Each drive wheel of our robot is sprung by a small coil-over damper, and its upper eye needs a mount under the electronics tray. Take the eye's axis, where it meets your outer face, as the datum. The tray's underside is 13.2 mm above it. The tray is 3 mm aluminium sheet and can be drilled and reached from above.

The eye is 14 mm across and 11.8 mm wide. It turns on a 6 mm shoulder screw whose M5 thread is 9.5 mm long. The damper pushes upward and forward, 25 degrees from vertical, with 40 N in normal running and 300 N when a hard knock drives it onto its stop. You have 25 mm inward from the eye, and 25 mm each way fore and aft. Below, the damper's spring seat, 24 mm across, reaches 6 mm inward past your outer face; as the damper swings, the seat's rim rises to 7.9 mm below the eye's axis. There is one at the left and one at the right: 240 a year.

A plain block does this: 15 mm thick, 36 long and 20 high, sawn from 6061 flat bar, then drilled and tapped in a jig. It is symmetric fore and aft, so the same piece turned round serves the other side.

The damper's screw goes into a cross hole tapped M5. The 15 mm thickness holds all 9.5 mm of its thread, and 4.3 mm of metal remains below the hole. The block ends 6.8 mm below the pin's axis, and so clears the spring seat by 1 mm.

Two M4 screws come down through the tray, 10 mm either side of the pin, and so clear the cross hole. The damper pushes the block against the tray, so they resist tipping and the 127 N forward push. The upward 272 N acts 6 mm outside the block's edge and the screws sit 7.5 mm inside it: 272 × 6/7.5 = 218 N, or 109 N each. With 7 mm of thread engaged in aluminium that is a light load.

The model, in CadQuery:

```python
"""Damper hanger. A block under the tray; the origin is the damper's pin on the outer face."""

import math
import cadquery as cq

SIDES = (1, -1)  # back, front
PITCH = {2: 0.4, 2.5: 0.45, 3: 0.5, 4: 0.7, 5: 0.8, 6: 1}  # ISO 261 coarse
DRILL_POINT = 118


def tan(degrees):
    return math.tan(math.radians(degrees))


TRAY_Z = (190, 193)
AXLE_Z = 75
PIVOT_Y, PIVOT_Z = -110, 48  # far ahead and low: a newton of traction changes the tyre's load by 0.44 N
TAIL_L = 47
DAMPER_L = 100
DAMPER_LEAN = 25
HANGER, HANGER_BOLT, HANGER_THREAD = (15, 36, 20), 10, 8.5
ARM_RISE = math.atan2(AXLE_Z - PIVOT_Z, -PIVOT_Y)
TAIL = (TAIL_L * math.cos(ARM_RISE), AXLE_Z + TAIL_L * math.sin(ARM_RISE))
DAMPER_TOP = (TAIL[0] - DAMPER_L * math.sin(math.radians(DAMPER_LEAN)), TAIL[1] + DAMPER_L * math.cos(math.radians(DAMPER_LEAN)))


def blind_hole(d, depth):
    """A tapped hole from the origin down z, with the pilot drill's run-out."""
    core, end = d - PITCH[d], depth + 3 * PITCH[d]
    profile = [(0, 0), (d, 0), (d, -depth), (core, -depth), (core, -end), (0, -end - core / 2 / tan(DRILL_POINT / 2))]
    return (
        cq.Workplane("XZ")
        .polyline([(diameter / 2, z) for diameter, z in profile])
        .close()
        .revolve(360, (0, 0), (0, 1))
    )


HANGER_DROP = TRAY_Z[0] - DAMPER_TOP[1]

thick, long, high = HANGER
hanger = (
    cq.Workplane("XY", origin=(-thick / 2, 0, HANGER_DROP - high))
    .box(thick, long, high, centered=(True, True, False))
    .cut(cq.Workplane("YZ").circle(5 / 2).extrude(-thick))
)
for s in SIDES:
    hanger = hanger.cut(blind_hole(4, HANGER_THREAD).translate((-thick / 2, s * HANGER_BOLT, HANGER_DROP)))

result = hanger
```
